- Carries one shaft bearing of an open motor and one of its two cradle mounts. 1,500,000 a year.
- Axial sizes from the core's middle; core face at 12.8 mm.
- Core: four corner notches at 45°, 19.1 mm wide, floor radius 79.1 mm, for bonding with 0.5 mm or more of epoxy. The opposite shield's legs stop 1.5 mm beyond the middle.
- Earth: epoxy and rubber insulate the shield. A tinned bronze spring in the middle of each notch, 3 mm wide, carries the earth from the core to the leg's inner face; its crown is at radius 79.8 mm, up to 5 mm from the core's middle.
- Fan inside: 129 mm diameter, from 17 to 50 mm; its air must get out.
- Bearing: 19.04 mm, pressed in from inside, flange seated at 66 mm, end at 77.7 mm.
- Oil felt: 34 mm diameter, 58 to 66 mm. Oil must return to it from outside the bearing.
- Pressed steel cups, 35.09 mm diameter: inner rim at 61 mm, outer rim at 77 mm, outer back at 84 mm.
- Rubber mount: 40.8 mm bore, 76.5 to 88 mm; four keys at 45°, 14 mm wide, reaching in to 74 mm and radius 24.5 mm.
- Loads: 65 N radial, 1.38 N m.

Four legs on a central hub leave the sides open for the fan's air. At this volume it is an A380 pressure die casting, with 1 to 1.5° of draft on the sides of legs and arms.

The legs run outside the fan, bend in beyond it and meet the hub at 55 mm. Their inner faces start at radius 79.45 mm and open toward the tips, so over the core the epoxy gets 0.6 mm or more and the legs need no machining. They stop at 1.5 mm, clear of the opposite legs. Left bare as cast, they meet the earth springs at 5 mm, where their radius is 79.8 mm too. That is touch without pressure, so the springs must stand 0.5 mm higher when free. The arms are channels, 11 to 12 mm wide with a floor of about 2.5 mm, which keeps the walls even and the arm stiff.

In the hub, a boss with a 19 mm bore holds the bearing over 11 mm. A 3 mm web joins it to the outer wall, and four holes of about 2.6 mm through the web let oil back to the felt. Both cup seats are 35 mm bores ending at a step, so the cups press to depth. These bores are machined. A notched collar takes the mount's keys.

CAD program (FreeCAD, mm):

```python
"""Blower shield."""

import math

import FreeCAD as App
import Part
from FreeCAD import Vector

DRAFT = 1
SHEET, SHEETS = 0.8, 32
FACE = SHEET * SHEETS / 2
LEG_W, LEG_IN, LEG_OUT, LEG_TOP_R, KNEE_R, LEG_TIP, LEG_DRAFT = 17.6, 79.45, 85.5, 79.5, 71.5, 1.5, 1.5
step, shoulder, knee, top, crown = FACE, 31, 53.5, 61, 74
CHANNEL_W, CHANNEL_FROM, CAST_WALL = 11, 36, 2.5
HUB_VALLEY, HUB_CORNER, HUB_FACE, HUB_END = 32.2, 39, 55, 88
HUB_POCKET, HUB_POCKET_R = 56.5, 17
COLLAR_R, COLLAR_TOP, KEY_W, SPIGOT_R = 24.5, 76.5, 14, 21
BOSS_R, BOSS_FROM, BOSS_TO, WEB_FROM, WEB_TO = 12.5, 66, 77, 72, 75
OIL_HOLE = 2.6
OIL_HOLE_R = 14.7
LEAD_IN = 0.35
SWELL_R, SWELL_OUT, SWELL_AT = 2.7, 0.7, 50  # ribs on the hub's sides and ejector pads on the arms
BEARING_D = 19
CUP_D = 35
CUP_H = 10
CUP_Z = 51
CAP_H = 7
CAP_Z = 84

ORIGIN, X_AXIS, Z_AXIS = Vector(0, 0, 0), Vector(1, 0, 0), Vector(0, 0, 1)


def lean(length, angle=DRAFT):
    return length * math.tan(math.radians(angle))


def around(points, start):
    """The points repeated at four quarter turns."""
    turns = [math.radians(start + 90 * i) for i in range(4)]
    return [
        (x * math.cos(a) - y * math.sin(a), x * math.sin(a) + y * math.cos(a), *radius)
        for a in turns
        for x, y, *radius in points
    ]


def outline(points, z=0):
    """A closed wire through (x, y) or, for a rounded corner, (x, y, radius)."""
    corners = []
    for before, point, after in zip(points[-1:] + points[:-1], points, points[1:] + points[:1]):
        corner = Vector(point[0], point[1], z)
        if len(point) == 2:
            corners.append([corner])
            continue
        radius = point[2]
        u = (Vector(before[0], before[1], z) - corner).normalize()
        v = (Vector(after[0], after[1], z) - corner).normalize()
        half = u.getAngle(v) / 2
        reach = radius / math.tan(half)
        middle = (u + v).normalize() * (radius / math.sin(half) - radius)
        corners.append([corner + u * reach, corner + middle, corner + v * reach])
    edges = []
    for corner, following in zip(corners, corners[1:] + corners[:1]):
        if len(corner) == 3:
            edges.append(Part.Arc(*corner).toShape())
        edges.append(Part.LineSegment(corner[-1], following[0]).toShape())
    return Part.Wire(edges)


def turned(points):
    """Revolve a profile of (r, z) or, for a rounded corner, (r, z, radius)."""
    return Part.Face(outline(points)).rotated(ORIGIN, X_AXIS, 90).revolve(ORIGIN, Z_AXIS, 360)


def drafted_block(x, length, width, radius, z, height, angle):
    """A block with rounded corners, centred on x, that narrows upwards by the angle."""
    wires = []
    for inset, level in [(0, z), (lean(height, angle), z + height)]:
        a, b, r = length / 2 - inset, width / 2 - inset, radius - inset
        wires.append(outline([(x - a, -b, r), (x + a, -b, r), (x + a, b, r), (x - a, b, r)], level))
    return Part.makeLoft(wires, True, True)


def crossed_bars(section, length):
    """Two bars with a section of (y, z), crossed on the diagonals."""
    points = [Vector(-length / 2, y, z) for y, z in section]
    bar = Part.Face(Part.makePolygon(points + points[:1])).extrude(Vector(length, 0, 0))
    return [bar.rotated(ORIGIN, Z_AXIS, angle) for angle in (45, 135)]


def drafted_cone(x, y, z, radius, height, angle):
    return Part.makeCone(radius, radius - lean(height, angle), height, Vector(x, y, z))


def shield_inside(wall=0):
    """The inner contour of legs and arms, or the floor of their channels."""
    return [(LEG_IN + wall, shoulder), (KNEE_R + wall, knee + wall, 8 + wall), (HUB_CORNER + 1, HUB_FACE + wall)]


def hub_section():
    """From the hub's face through oil room, bearing seat and outer cup seat to its end."""
    cup, seat, cup_end, cap = CUP_D / 2, BEARING_D / 2, CUP_Z + CUP_H, CAP_Z - CAP_H
    room, chamfer = cup - 0.5, 1
    return [
        (cup + LEAD_IN, HUB_FACE), (cup, HUB_FACE + chamfer), (cup, cup_end), (room, cup_end),
        (room - 0.4, WEB_FROM, 1), (BOSS_R + 0.3, WEB_FROM, 1),
        (BOSS_R, BOSS_FROM), (seat, BOSS_FROM), (seat, BOSS_TO), (BOSS_R, BOSS_TO),
        (BOSS_R + 0.2, WEB_TO, 1), (room - 0.2, WEB_TO, 1),
        (room, cap), (cup, cap), (cup, HUB_END - chamfer / 2), (cup + LEAD_IN, HUB_END),
    ]


def under_crown(r):
    return crown - 3 - (crown - top) * (r - COLLAR_R) / (LEG_TOP_R - COLLAR_R)


def star(z):
    """Hub and arms at a height above the shoulder; the draft rounds the inner corners."""
    inset = lean(z - shoulder, LEG_DRAFT)
    valley = HUB_VALLEY / math.sqrt(2)
    slope = math.atan2(valley - LEG_W / 2, HUB_CORNER - valley)
    side = LEG_W / 2 - inset
    root = HUB_CORNER - inset * math.tan(slope / 2)
    valley -= inset / math.cos(math.pi / 4 - slope) / math.sqrt(2)
    points = [
        (LEG_OUT + 5, -side),
        (LEG_OUT + 5, side),
        (root, side, inset),
        (valley, valley, inset),
        (side, root, inset),
    ]
    return outline(around(points, 45), z)


outside = [
    (SPIGOT_R - 0.2, HUB_END), (SPIGOT_R, crown), (COLLAR_R, crown), (LEG_TOP_R, top, 3), (LEG_OUT, shoulder),
    (LEG_OUT - lean(shoulder - step), step), (LEG_OUT - 1.1, step), (LEG_OUT - 1.5, LEG_TIP), (LEG_IN + 0.4, LEG_TIP),
]

# legs up to just below the hub's face, hub and arms from there
star_from = HUB_FACE - 5
leg_foot = LEG_W / 2 - lean(shoulder)
leg_head = LEG_W / 2 - lean(star_from - shoulder, LEG_DRAFT)
legs = crossed_bars(
    [
        (-leg_foot, 0), (leg_foot, 0), (LEG_W / 2, shoulder),
        (leg_head, star_from), (-leg_head, star_from), (-LEG_W / 2, shoulder),
    ],
    2 * (LEG_OUT + 5),
)
hub = Part.makeLoft([star(star_from), star(HUB_END + 1)], True, True)

channel = drafted_block(
    CHANNEL_FROM + 30, 60, CHANNEL_W, 2, shoulder + 1, HUB_END - shoulder, -DRAFT
).cut(turned([(0, shoulder), *shield_inside(CAST_WALL), (0, HUB_FACE + CAST_WALL)]))
channels = [channel.rotated(ORIGIN, Z_AXIS, 45 + 90 * i) for i in range(4)]

pocket = drafted_block(0, HUB_POCKET, HUB_POCKET, HUB_POCKET_R, HUB_FACE - 1, 20, 2.5).common(
    turned([
        (SPIGOT_R - 0.4, HUB_FACE - 1),
        (40, HUB_FACE - 1),
        (40, under_crown(40)),
        (SPIGOT_R + 0.4, under_crown(SPIGOT_R + 0.4) + under_crown(SPIGOT_R) - under_crown(SPIGOT_R + 0.4), 1),
    ])
)

swell_y = LEG_W / 2 + SWELL_OUT - SWELL_R
swells = [
    drafted_cone(x, y, shoulder, SWELL_R, HUB_END - shoulder, LEG_DRAFT)
    for x, y in around([(HUB_VALLEY + SWELL_OUT - SWELL_R, 0)], 0)
    + around([(SWELL_AT, -swell_y), (SWELL_AT, swell_y)], 45)
]

# collar, notched for the cushion's keys
collar_from = crown - 1
collar_h = COLLAR_TOP - collar_from
key, key_top = KEY_W / 2, KEY_W / 2 + lean(collar_h, 3)
notches = crossed_bars(
    [(-key, collar_from), (key, collar_from), (key_top, COLLAR_TOP), (-key_top, COLLAR_TOP)],
    3 * COLLAR_R,
)
collar = (
    drafted_cone(0, 0, collar_from, COLLAR_R + 0.2, collar_h, 3)
    .cut(Part.makeCylinder(SPIGOT_R - 2, collar_h, Vector(0, 0, collar_from)))
    .cut(notches)
)

# oil returns
oil_returns = [
    drafted_cone(x, y, WEB_FROM - 1, OIL_HOLE / 2 + 0.15, WEB_TO - WEB_FROM + 2, 3)
    for x, y in around([(OIL_HOLE_R, 0)], 0)
]

result = (
    hub.fuse(legs + swells)
    .removeSplitter()
    .common(turned(shield_inside() + hub_section() + outside))
    .cut(channels)
    .cut(pocket)
    .fuse(collar)
    .cut(oil_returns)
    .removeSplitter()
)
Part.show(result)
```
